A demonstration hand stands on an open forearm: a round column rising from a box. This part gives the forearm its outline on the thumb side. Heights count from the box's roof, distances from the column's axis.

- Fixed to a post 7 mm wide, whose front face lies 2.5 mm behind the axis. The post has 1.7 mm pilot holes 14.9 mm out, at heights of 7 and 19 mm.
- The column has a radius of 10.5 mm. The roof ends 43 mm out.
- Room: up to 72 mm high, and 11 mm forward of the axis, where a thin rod passes.
- It should widen the forearm visibly toward the roof's edge, stay open to look through, and appear gold.
- It carries none of the hand's weight; visitors may push its outer edge with 4 N.
- Indoors. Ten a year.

The part is there to be looked at, and the load is a touch, so printed PA12 sprayed gold is enough, and ten a year justify no tool. It is printed flat.

A spine about 7 mm wide and 5 mm thick stands along the column and takes both screws in 2.5 mm holes. It clears the column by 0.7 mm and the roof by 0.3 mm, so neither decides how the plate seats; the post does. The outline comes from a second rail, the horn, 5 mm wide, which ends 41 mm out, just inside the roof's edge. It stops 13 mm lower than the spine, and a hollow curve joins the two.

Between the rails is a web of only 2.4 mm, so they stand out on both faces. A window through it keeps the forearm open. The rails' edges are rounded to 2 mm for the hands that touch them.

The part in build123d (millimetres):

```python
"""Horn plate. The side plate on the thumb side: a spine and a horn with a web between them.

It is drawn in its place: the column stands on the z axis, and the box's roof lies at z = 132. The front faces -y, the thumb side -x.
"""

from collections import namedtuple
from build123d import *

FAR = 60                            # length of cuts that run right out of a piece
Screw = namedtuple("Screw", "name d length head_d head_h pilot clear")
SMALL = Screw("TAPPING 2.2x13", 2.2, 13, 4.2, 1.8, 1.7, 2.5)
RAIL_T = 5
WEB_T = 2.4
PLATE_IN, PLATE_LOW = 11.2, 132.3
HORN_SPINE = ((-PLATE_IN, 194.4), (-17.6, 194.4), (-18.4, PLATE_LOW), (-PLATE_IN, PLATE_LOW))
HORN_RAIL, RAIL_EDGE_R = ((-39, 181.7), (-34, 181.7), (-36.1, PLATE_LOW), (-41.1, PLATE_LOW)), 2
HORN_SWEEP = ((-35, 175.1), (-26, 175.2), (-18, 181))
HORN_WINDOW = ((-18.2, 165.5), (-35, 154.5), (-35.6, 138), (-18.6, 146))   # the opening in the web
PLATE_SCREW_X, PLATE_SCREW_Z = 14.9, (139, 151)


def rod(a, b, d, before=0, beyond=0):
    """A cylinder from a to b, lengthened at either end."""
    a, way = Vector(a), Vector(b) - Vector(a)
    return Solid.make_cylinder(d / 2, way.length + before + beyond, Plane(a - way.normalized() * before, z_dir=way))


def plate_holes(hand):
    return [rod((hand * PLATE_SCREW_X, -FAR, z), (hand * PLATE_SCREW_X, FAR, z), SMALL.clear) for z in PLATE_SCREW_Z]


with BuildPart() as part:
    for rail in (HORN_SPINE, HORN_RAIL):
        with BuildSketch(Plane.XZ):
            Polygon(*rail, align=None)
        extrude(amount=RAIL_T / 2, both=True)
    fillet(part.edges(), RAIL_EDGE_R)
    with BuildSketch(Plane.XZ):
        with BuildLine():
            ThreePointArc(*HORN_SWEEP)
            Polyline(HORN_SWEEP[-1], (-PLATE_SCREW_X, HORN_SWEEP[-1][1]), (-PLATE_SCREW_X, PLATE_LOW + RAIL_EDGE_R),
                     (HORN_RAIL[2][0] - RAIL_EDGE_R, PLATE_LOW + RAIL_EDGE_R), HORN_SWEEP[0])
        make_face()
        Polygon(*HORN_WINDOW, align=None, mode=Mode.SUBTRACT)
    extrude(amount=WEB_T / 2, both=True)
    add(plate_holes(-1), mode=Mode.SUBTRACT)

result = part.part
```
